Last gear and output shaft of a steering servo. Datum: the wheel's underside, z = 0, on its own axis.
- Driven 2.3:1 by a 10-tooth pinion, module 0.5, 20 degrees, shift +0.35, 8.65 mm away, z -0.45 to 4.3.
- Runs on a 4.0 mm post that ends at z 1.87, and in a 6.08 mm bore from z 4.45 to 6.45. Room round the wheel: 13.5 mm.
- Turns a potentiometer: 1.5 mm shaft with one flat 0.35 mm off centre, up to z 3.77; at mid-track the flat faces away from the pinion, towards the stops' centre. It must fit one way only.
- Fixed stop faces 120 degrees either side of centre, radius 3.85 to 5.4, z 4.45 to 5.65; travel 105 degrees each way.
- Takes a horn with 25 splines, 5.9 mm, 3.4 long, tip at z 9.95, and a 2.3 mm tapping screw.
- 0.245 N m at stall, 0.08 lasting; 24.5 N sideways at the tip.
- 200,000 a year, greased, light and cheap.

Wheel, journal, spline and stop lug come out of the mould as one piece of acetal, which runs well on plastic and needs no cutting. The ratio gives 23 teeth. A shift of +0.53 suits the 8.65 mm centres, and the wheel is 13.0 mm across. At stall its 4.3 mm face carries 245 / 6.03 = 41 N.

The 6.0 mm journal and a 4.08 mm recess below leave 0.08 mm of play in each bearing. Above the recess, a D hole with a faceted back presses the shaft's flat by 0.03 mm, so the angle reading has no slack there.

The lug is 30 degrees wide, which turns stops at 120 degrees into 105 degrees of travel. It takes 53 N at stall, 19 MPa in shear.

A ring of coring 2.4 mm deep evens out the walls, and a shallow recess keeps the gate marks off the underside. The horn screw's pilot is 2.0 mm.

The model, in CadQuery:

```python
"""Output gear."""

import math
import cadquery as cq

DRAFT = 0.5
LEAD_IN = 0.3
BRIDGE_Z = 18.05
POST_JOURNAL_D = 4.0
STAGES = (
    (0.3, 8, 41, -0.3, 0.9),
    (0.3, 10, 41, -0.35, 1.3),
    (0.4, 9, 28, 0.4, 2.65),
    (0.5, 10, 23, 0.53, 4.3),
)
PRESSURE_ANGLE = 20
MESH_WAYS = (0, 180, 0, 0)  # the direction from each pinion to its wheel
WHEEL_FLANK = 1.85
THRUST = 0.12
GREASE = 0.03
WHEEL_GAP = 0.45
UNDERSIDES = (
    (3.0, 7.0, 0.3, 5.0),
    (2.6, 9.6, 0.5, 8.2),
    (3.2, 8.2, 0.3, 5.7),
)
GEAR_2_RIM = UNDERSIDES[1][2]  # depth of the recess under the second gear
GEAR_2_Z = BRIDGE_Z + GREASE
GEAR_3_Z = GEAR_2_Z - GEAR_2_RIM + STAGES[1][4] + WHEEL_GAP
WHEEL_Z = GEAR_3_Z + THRUST + STAGES[2][4] + WHEEL_GAP
SPLINE_TEETH, SPLINE_D, SPLINE_ROOT_D, SPLINE_LENGTH, SPLINE_TOP_Z = 25, 5.9, 5.4, 3.4, 32.5
JOURNAL_D, BEARING_PLAY = 6.0, 0.08
HORN_PILOT_D, HORN_PILOT = 2.0, 5.2  # for a 2.3 mm thread-forming horn screw, depth
RECESS, CORING_D, CORING = 1.9, (6.0, 8.0), 2.4
GATE_RECESS_D = 9.8
GATE_RECESS = 0.3
LUG_R, LUG_ARC, LUG_HEIGHT = (4.05, 5.2), 30, 1.1
DRIVE_HOLE, DRIVE_GRIP = 2.1, 0.03  # a D hole whose faceted back presses the potentiometer's flat home
POT_SHAFT_D = 1.5
POT_FLAT = 1.1


def level(z):
    return cq.Workplane("XY", origin=(0, 0, z))


def polar(r, angle):
    return r * math.cos(math.radians(angle)), r * math.sin(math.radians(angle))


def drafted(height):
    """How far a drafted wall leans in over that height."""
    return height * math.tan(math.radians(DRAFT))


def cone(bottom_r, top_r, height, z):
    """A cone that stands on level z."""
    return cq.Workplane(obj=cq.Solid.makeCone(bottom_r, top_r, height, pnt=cq.Vector(0, 0, z)))


def tip_radius(module, teeth, shift):
    return module * (teeth / 2 + 1 + shift)


def gear_plan(module, teeth, shift, flank, turn):
    """Involute teeth with full-round roots; the first tooth points along x, turned by turn."""
    pressure = math.radians(PRESSURE_ANGLE)
    base = module * teeth / 2 * math.cos(pressure)
    tip = tip_radius(module, teeth, shift)
    foot = tip - flank * module
    pitch = 360 / teeth

    def half_tooth(r):
        roll = math.acos(base / r)
        return math.degrees((math.pi / 2 + 2 * shift * math.tan(pressure)) / teeth + math.tan(pressure) - pressure - math.tan(roll) + roll)

    radii = [foot + (tip - foot) * f for f in (0, 0.1, 0.3, 0.6, 1)]
    # the root arc leaves the flank along the involute's tangent
    half_gap = math.radians(pitch / 2 - half_tooth(foot))
    bend = math.pi / 2 - math.acos(base / foot) - half_gap
    root = foot * (math.cos(half_gap) - math.sin(half_gap) * math.tan(bend / 2))

    plan = cq.Workplane("XY").moveTo(*polar(foot, turn - half_tooth(foot)))
    for k in range(teeth):
        a = turn + k * pitch
        plan = (
            plan.spline([polar(r, a - half_tooth(r)) for r in radii[1:]], includeCurrent=True)
            .threePointArc(polar(tip, a), polar(tip, a + half_tooth(tip)))
            .spline([polar(r, a + half_tooth(r)) for r in radii[-2::-1]], includeCurrent=True)
            .threePointArc(polar(root, a + pitch / 2), polar(foot, a + pitch - half_tooth(foot)))
        )
    return plan.close()


def wheel_plan(stage):
    """A gap faces the pinion's tooth."""
    module, _, teeth, shift, _ = STAGES[stage]
    return gear_plan(module, teeth, shift, WHEEL_FLANK, MESH_WAYS[stage] + 180 + 180 / teeth)


face, top = STAGES[3][4], SPLINE_TOP_Z - WHEEL_Z
pitch = 360 / SPLINE_TEETH
spline = (
    level(top - SPLINE_LENGTH)
    .polyline([polar(d / 2, (k + part) * pitch) for k in range(SPLINE_TEETH)
               for d, part in ((SPLINE_ROOT_D, -0.42), (SPLINE_D, -0.12), (SPLINE_D, 0.12), (SPLINE_ROOT_D, 0.42))])
    .close()
    .extrude(SPLINE_LENGTH)
    # lead-in for the horn
    .intersect(cone(SPLINE_ROOT_D / 2 - 0.1 + SPLINE_LENGTH, SPLINE_ROOT_D / 2 - 0.1, SPLINE_LENGTH, top - SPLINE_LENGTH))
)

# stop lug
lug = (
    level(face)
    .moveTo(*polar(LUG_R[0], -LUG_ARC / 2))
    .lineTo(*polar(LUG_R[1], -LUG_ARC / 2))
    .threePointArc((LUG_R[1], 0), polar(LUG_R[1], LUG_ARC / 2))
    .lineTo(*polar(LUG_R[0], LUG_ARC / 2))
    .threePointArc((LUG_R[0], 0), polar(LUG_R[0], -LUG_ARC / 2))
    .close()
    .extrude(LUG_HEIGHT)
)

gear = (
    wheel_plan(3)
    .extrude(face)
    .union(level(0).circle(JOURNAL_D / 2).extrude(top - SPLINE_LENGTH))
    .union(spline)
    .union(lug)
    .cut(cone(HORN_PILOT_D / 2 - drafted(HORN_PILOT), HORN_PILOT_D / 2, HORN_PILOT, top - HORN_PILOT))
    .cut(cone(HORN_PILOT_D / 2 - LEAD_IN, HORN_PILOT_D / 2 + LEAD_IN, 2 * LEAD_IN, top - 2 * LEAD_IN))
)

# coring, and a shallow recess for the gates
for d, depth in ((CORING_D[1], CORING), (GATE_RECESS_D, GATE_RECESS)):
    gear = gear.cut(level(0).circle(d / 2).circle(CORING_D[0] / 2).extrude(depth))

# the recess that runs on the post, and the D hole, whose flat faces the lug: the potentiometer fits one way only
bore = (POST_JOURNAL_D + BEARING_PLAY) / 2
corner = POT_SHAFT_D / 2 / math.cos(math.pi / 6)
drive_hole = (
    level(RECESS)
    .polyline([polar(corner, 30 + 60 * k) for k in range(6)])
    .close()
    .extrude(DRIVE_HOLE)
    .cut(level(RECESS).center(POT_FLAT - DRIVE_GRIP, 0).rect(POT_SHAFT_D, 2 * POT_SHAFT_D).extrude(DRIVE_HOLE))
)
gear = (
    gear.cut(level(0).circle(bore).extrude(RECESS))
    .cut(cone(bore + 0.15, bore, 0.15, 0))
    .cut(drive_hole)
    .edges(cq.selectors.BoxSelector(
        (-POT_SHAFT_D, -POT_SHAFT_D, RECESS - 0.01), (POT_SHAFT_D, POT_SHAFT_D, RECESS + 0.01), boundingbox=True))
    .chamfer(LEAD_IN)
)

result = gear
```
